People touch this cover: it closes the electronics end of a robot's wrist joint.

- Datum: joint axis; z = 0 where it crosses the plane of the housing's edge.
- Edge: 90 mm outside, 4 mm wall. Its plane slopes by 21°, high at 0° and low at 180°.
- Seal: foam gasket on the edge, 3 mm free, to be squeezed to 2 mm.
- Fixing points: three steel pillars with M3 threads, tops at z = 11.7, at 34 mm radius, at 60°, 180° and 300°. Screws should enter by 5.5 mm; stock lengths are 8, 12 and 16 mm.
- Inside: moving wires arch up to z = 16 near the axis; the brake's leads reach about z = 18 at 25 mm radius, near 15°.
- Exposure: IP54, knocks, 0 to 50 °C.
- Removed for service with a hex key.
- Demand: 9,000 a year.

Tough PC-ABS, injection moulded, suits a touched cover at 9,000 a year. The tool parts along the slanted rim, and the sides taper toward the crown so that the part releases.

The wall is 2.2 mm. Inside, the crown is about 21 mm above the datum on the axis, clear of the wires. Outside, it is rounded into the sides and leans by only 4°.

A flat in the rim presses the gasket. It lies 2 mm above the edge along the axis, which is 1.87 mm square to the slope, so the foam is squeezed 0.13 mm more than asked; soft foam takes that. A thin skirt outside it hangs 1.2 mm lower and shields the foam from splashes, and a bead stiffens the rim.

Three bosses stand on the pillars, so the pillars set the gasket's squeeze, not the screws' torque. The heads sit in pockets under the crown. Where the crown is higher an M3 × 12 fits; at 180° there is room only for an M3 × 8. The screw holes lie inside the gasket, so with bare heads the cap would miss IP54: water in a pocket could creep under the head to the electronics. Each head therefore presses a nylon sealing washer, 3.2 × 6 × 0.5 mm, onto its pocket's floor. The floors lie 0.5 mm lower to make room for it, so that the screws still enter by 5.5 mm; at 180° that leaves 2 mm of plastic under the washer. A shallow pad lies on the tall side.

CAD program (build123d, mm):

```python
"""Small cap. Here z counts from the joint's output: the brief's datum lies on the same axis at z = 89.4 (seam_z)."""

import math
from types import SimpleNamespace
from build123d import *

WRIST_STEP = 115.7
RUN_GAP = 0.5
REBATE = 1.6
RING_SHOWS = 2.5
SEAL_LAND, SEAL_LAP = 2, 1.8  # the land on the next link, and how far the slide ring lies on it
SEAM_RISE = 3
GASKET_GAP = 2
CAP_WALL, CAP_BEAD, CAP_SKIRT = 2.2, 1, 1.2
CAP_POCKET_D, CAP_BOSS_D, CAP_SCREW_GRIP, CAP_SCREW_LENGTHS = 6.6, 7, 5.5, (8, 12, 16, 30)
CAP_WASHER = 0.5  # nylon sealing washer under each screw's head
CAP_LUG_DROP = 4
SEAL_WIDTH = 4
SEAL_STOP = 1.5
BULKHEAD = 4
PRELOAD_GAP = 1
PLATE = 4
WASHER = 1
SHIM = 0.5
DISC = 0.6
DISC_HUB = 3
ENCODER_GAP = 1.2
ENCODER_RING = 3
CHIP_HEIGHT = 1
RING_GAP = 0.5
BOARD = 1.6
LITTLE = SimpleNamespace(
    name="Small", tube=(10, 13, 12), tube_press=0.04, tube_bearing=18, bore=13.8, nose_seal=(16, 22), cam_seat=18, cam_flat=8.4, seal=(20, 26), front=(20, 32, 7), rear=(17, 26, 5), snap=(1.2, 1.75, 0.4),
    stator=60, stator_bore=43, rotor_bore=33, winding=4.5, rim=1.8, lead_notch=11,
    brake_seat=20, brake_flat=9.2, washer=27, clip=1.2, groove=0.5, clip_edge=2.9, star=1.5, star_tip=26.5, spoke=5.5, spoke_root=6, pin_at=24.5,
    plate_r=39.5, plate_screw_at=34, plate_screw_angles=(60, 180, 300), recess=28, plate_boss=33, nose_boss=19.5, hub=3.5,
    snap_edge=1, encoder_seat=16, disc=33, ring=23, set_screw_angle=140,
    board_r=39, board_flat=34, standoff=15, standoff_at=35, standoff_angles=(90, 205, 325), wire="AWG22",
    sockets={"J1": (-23.2, -13, 90), "J2": (1, 20, 270), "J3": (18.5, -10, 0), "J4": (16, 6, 90), "J6": (-16, -4.5, 90), "J7": (7.4, 29, 0)},
    ties={"J1": (-22, 11, 70, 7), "J2": (25, 14, -35, 8)})


def module(**sizes):
    """A module's sizes, with the levels of its parts stacked up from the output."""
    m = SimpleNamespace(**sizes)
    c = m.core
    m.start = m.lip + RUN_GAP
    m.land_r, m.land_top = m.r - REBATE, m.start + SEAL_LAND
    m.ring_width = m.start + SEAL_LAP
    m.tube_band = m.ring_width - RING_SHOWS
    m.gear_seat = m.lip + m.gear_length
    m.gear_face = m.lip + m.spline_width + 0.5
    m.gear_grip = m.gear_screw[1] - (m.gear_seat - m.gear_face)  # 2.7 diameters or more
    m.floor = m.gear_seat + BULKHEAD
    m.front_z = m.floor - c.front[2]
    m.preload_z = m.front_z - PRELOAD_GAP
    m.seal_z = m.preload_z - SEAL_STOP - SEAL_WIDTH
    m.cam_z = (m.lip + 5, m.lip + m.spline_width + 1)
    m.stator_z = m.floor + 1 + c.winding
    m.brake_z = m.stator_z + m.stack + c.winding
    m.spring_z = m.brake_z - m.brake_spring[1]
    m.clip_z = m.brake_z + 2 * WASHER + c.star + SHIM
    m.rear_z = m.clip_z + c.clip + c.clip_edge
    m.rear_top = m.rear_z + c.rear[2]
    m.disc_z = m.rear_top + c.snap[0] + c.snap_edge
    m.ring_z = m.disc_z + DISC_HUB + DISC + ENCODER_GAP
    m.board_z = m.ring_z + ENCODER_RING + RING_GAP + CHIP_HEIGHT
    m.board_top = m.board_z + BOARD
    m.plate_top = m.board_z - c.standoff
    m.plate_z = m.plate_top - PLATE
    m.seam_slope, m.top_slope = (math.tan(math.radians(a)) for a in (m.seam_angle, m.top_angle))
    m.seam_z = m.port_z + m.r + SEAM_RISE - m.r * m.seam_slope
    return m


SMALL = module(
    name="Small", core=LITTLE, r=45, port_z=58.7, port_x=WRIST_STEP - 58.7, crotch=2.8, lip=8, spigot=40, link_screw=(3, 8), link_screws=8, link_pin=(3, 8), band=125,
    seam_angle=21, top_angle=4, top=113, cap_taper=3.5, cap_screw_at=LITTLE.plate_screw_at, cap_screw_angles=LITTLE.plate_screw_angles, pillar=27, cap_pad=(16, 17),
    gear=17, gear_r=40, gear_length=32.5, teeth_r=22, spline_r=30, spline_width=12, roller=2.5, gear_grams=570, gear_torques=(51, 70, 143),
    gear_screw=(3, 30), gear_screw_at=37, out_screw=(3, 10), out_screw_at=26,
    stack=10, motor_torque=0.5, motor_grams=(93, 45, 54), amps=3.2, rated=24, peak=56, speed=180, brake_spring=(100, 1.5, 3))
FLIP = Rot(180, 0, 0)
QUARTER_ROUND = [1, math.sqrt(0.5), 1]  # weights that make a Bezier curve a quarter ellipse


def on_face(radius, z, angles, down=False):
    return [Rot(0, 0, a) * Pos(radius, 0, z) * (FLIP if down else Location()) for a in angles]


def broken(profile):
    """Corners (r, z) or (r, z, chamfer) as plain corners."""
    corners = []
    for before, corner, after in zip(profile[-1:] + profile[:-1], profile, profile[1:] + profile[:1]):
        if len(corner) == 2:
            corners.append(corner)
            continue
        for other in (before, after):
            share = corner[2] / math.dist(corner[:2], other[:2])
            corners.append(tuple(corner[i] + (other[i] - corner[i]) * share for i in (0, 1)))
    return corners


def turned(profile, cast=False):
    """In a casting the third number of a corner is a radius."""
    with BuildPart() as part:
        with BuildSketch(Plane.XZ) as section:
            with BuildLine():
                Polyline(*([corner[:2] for corner in profile] if cast else broken(profile)), close=True)
            make_face()
            for r, z, radius in (corner for corner in profile if cast and len(corner) == 3):
                fillet(section.vertices().sort_by_distance((r, z, 0))[0], radius)
        revolve(axis=Axis.Z)
    return part.part


def quarter(hoops, along, across):
    """A quarter of the surface that runs from the first hoop to the last, drawn toward those between. A hoop is a centre and two half axes."""
    poles = [[c + u * along, c + u * along + v * across, c + v * across] for c, u, v in hoops]
    return Face.make_bezier_surface(poles, [QUARTER_ROUND] * len(hoops))


def hoop(r, z, slope=0, wide=None, centre=0):
    return Vector(centre, 0, z), Vector(0, wide or r, 0), Vector(r, 0, r * slope)


def sculpted(first, *spans):
    """A solid from the first hoop on; each span lists its guiding hoops and the hoop at which it ends."""
    faces, last = [], first
    for span in spans:
        faces += [quarter([last, *span], a, b) for a in (1, -1) for b in (1, -1)]
        last = span[-1]
    for c, u, v in (first, last):
        rim = [Edge.make_bezier(c + u * a, c + u * a + v * b, c + v * b, weights=QUARTER_ROUND) for a, b in ((1, 1), (-1, 1), (-1, -1), (1, -1))]
        faces.append(Face(Wire(rim)))
    return Solid(Shell(faces)).fix()


def seam(m, lift=0):
    return Plane((0, 0, m.seam_z + lift), x_dir=(1, 0, m.seam_slope), z_dir=(-m.seam_slope, 0, 1))


def cap_seats(m):
    """Where the cap's bosses stand: on steel pillars that are screwed into the ribs, or on lugs in the wall just under the seam"""
    places = on_face(m.cap_screw_at, 0, m.cap_screw_angles)
    return [at * Pos(0, 0, m.plate_top + m.pillar if m.pillar else round(m.seam_z + at.position.X * m.seam_slope - CAP_LUG_DROP)) for at in places]


def cap_dome(m, wall=0):
    """The cap's outside, or with a wall its inside: a beaded rim on the slanted seam, and a crown that leans less."""
    rim, r, top = m.seam_z + GASKET_GAP - CAP_SKIRT, m.r - wall, m.top - wall
    shoulder = [hoop(r - m.cap_taper / 2 - 0.5, top - 6 + wall / 2, m.top_slope), hoop(r - m.cap_taper, top - 1.6, m.top_slope), hoop(m.r - 15, top - 0.8, m.top_slope)]
    crown = [hoop(m.r - 25, top, m.top_slope), hoop(m.r / 5, top, m.top_slope)]
    foot = hoop(r - 0.4, rim + 4 - wall / 2, m.seam_slope)
    if wall:  # the gasket lies in a rebate behind the skirt
        mouth, *rebate = ([hoop(radius, rim + lift, m.seam_slope)] for radius, lift in ((m.r + 0.2, -1), (m.r, CAP_SKIRT), (r - 0.3, CAP_SKIRT)))
        return sculpted(*mouth, *rebate, [foot], shoulder, crown)
    bead = r + CAP_BEAD
    return sculpted(hoop(bead, rim, m.seam_slope), [hoop(bead - 0.1, rim + 2.2, m.seam_slope)], [hoop(bead - 0.2, rim + 3.4, m.seam_slope), foot], shoulder, crown)


def cap_outside(m):
    """The wrist caps have a shallow pad above the rim on their tall side."""
    dome = cap_dome(m)
    if not m.cap_pad:
        return dome
    (width, height), low = m.cap_pad, m.seam_z + GASKET_GAP + 1 - m.r * m.seam_slope
    skin = turned([(0, low), (m.r + 0.5, low), (m.r - 1.2, low + height, 0.3), (0, low + height)])
    with BuildPart() as part:
        with BuildSketch(Plane.XY.offset(low)):
            with Locations((-m.r, 0)):
                Rectangle(8, width)
        extrude(amount=height + 1, taper=2)
        add(skin, mode=Mode.INTERSECT)
        add(dome)
    return part.part


def cap_screws(m):
    """Place of the head and length of each screw: the longest whose head stays under the crown."""
    screws = []
    for seat in cap_seats(m):
        tip = seat * Pos(0, 0, -CAP_SCREW_GRIP)
        room = m.top + tip.position.X * m.top_slope - 4.5 - tip.position.Z
        length = max(n for n in CAP_SCREW_LENGTHS if n <= room)
        screws.append((tip * Pos(0, 0, length), length))
    return screws


def cap_tools(m):
    """The bosses inside the cap, and the screws' pockets and holes."""
    bosses, pockets = [], []
    for at, length in cap_screws(m):
        at *= Pos(0, 0, -CAP_WASHER)  # from the head down to the pocket's floor
        foot, pocket, post, crown = CAP_SCREW_GRIP + CAP_WASHER - length, CAP_POCKET_D / 2, CAP_BOSS_D / 2, 26
        stem = [(post - 0.3, foot), (post, -2), (pocket + 1.4, -2)] if foot < -3 else [(pocket + 1.4, foot)]
        bosses.append(at * turned([(0, foot), *stem, (pocket + 1.9, crown), (0, crown)]))
        pockets.append(at * turned([(0, foot), (1.6, foot), (1.85, 0), (pocket, 0), (pocket + 0.5, crown), (0, crown)]))
    return bosses, pockets


m = SMALL

outside, inside, (bosses, pockets) = cap_outside(m), cap_dome(m, CAP_WALL), cap_tools(m)
feet = [boss.split(seam(m, GASKET_GAP + 1), Keep.BOTTOM) for boss in bosses]  # what of a boss reaches down past the seam; in this cap all three end above it
with BuildPart() as part:
    add(outside)
    with BuildPart(mode=Mode.SUBTRACT):
        add(inside)
        add(bosses, mode=Mode.SUBTRACT)
    for foot in filter(None, feet):
        add(foot)
    add(pockets, mode=Mode.SUBTRACT)

result = part.part
```
